- Carries an automatic spray gun beside a robot's tool pin.
- Datum: the pin's axis, which the piece crosses at right angles.
- Tool pin: 18 mm across, with an 8 mm cross hole that ends 5 mm beyond the axis. An M4 set screw presses at the axis.
- Gun: its centre lies 46 mm from the datum. Its 8 mm hole opens toward the pin and ends 12 mm beyond the gun's centre, where another M4 set screw presses from the same side.
- The gun comes off for cleaning and must go back at the same angle.
- Load: up to 60 N across, at the gun's centre.
- Wet paint and washing with cleaner every day.
- One per robot, 300 a year.

Both neighbours have 8 mm holes, so the rod is 7.96 mm and slides in by hand. It is 60 mm long: it stops 1 mm short of the end of the pin's hole and 2 mm short of the gun's.

It bends most where it leaves the pin, 37 mm from the gun's centre. There 60 N gives 2.22 N m, and 2,220 / 49.5 mm³ = 45 MPa, far below what 303 stainless stands. That steel also resists daily washing and turns easily.

Under each set screw is a milled flat, 6 mm long and about 0.5 mm deep; the two are 46 mm apart on the same side. They set the gun's angle again after cleaning. They also keep the burr that a screw raises below the round surface, so the rod doesn't jam in its holes. Both ends are chamfered.

CAD program (CadQuery, mm):

```python
"""Gun rod. It lies along z, from its end in the gun; the pin's axis crosses it at z = 56, and the gun's centre is at z = 10."""

import cadquery as cq

SLIP = 0.04  # play of the rod in its holes

ROD_D = 8
ROD_ENDS = (-56, 4)
GUN_OFFSET = 46
ROD_FLAT, ROD_FLAT_WIDTH = 0.5, 6  # under each set screw
ROD_LENGTH = ROD_ENDS[1] - ROD_ENDS[0]
ROD_FLATS = [(0, x - ROD_ENDS[0]) for x in (-GUN_OFFSET, 0)]

bar = (
    cq.Workplane("XY")
    .circle((ROD_D - SLIP) / 2)
    .extrude(ROD_LENGTH)
    .faces("|Z")
    .edges()
    .chamfer(0.5)
)

flats = (
    cq.Workplane("YZ", origin=(ROD_FLAT - ROD_D / 2, 0, 0))
    .pushPoints(ROD_FLATS)
    .rect(2 * ROD_D, ROD_FLAT_WIDTH)
    .extrude(-1)
)

result = bar.cut(flats)
```
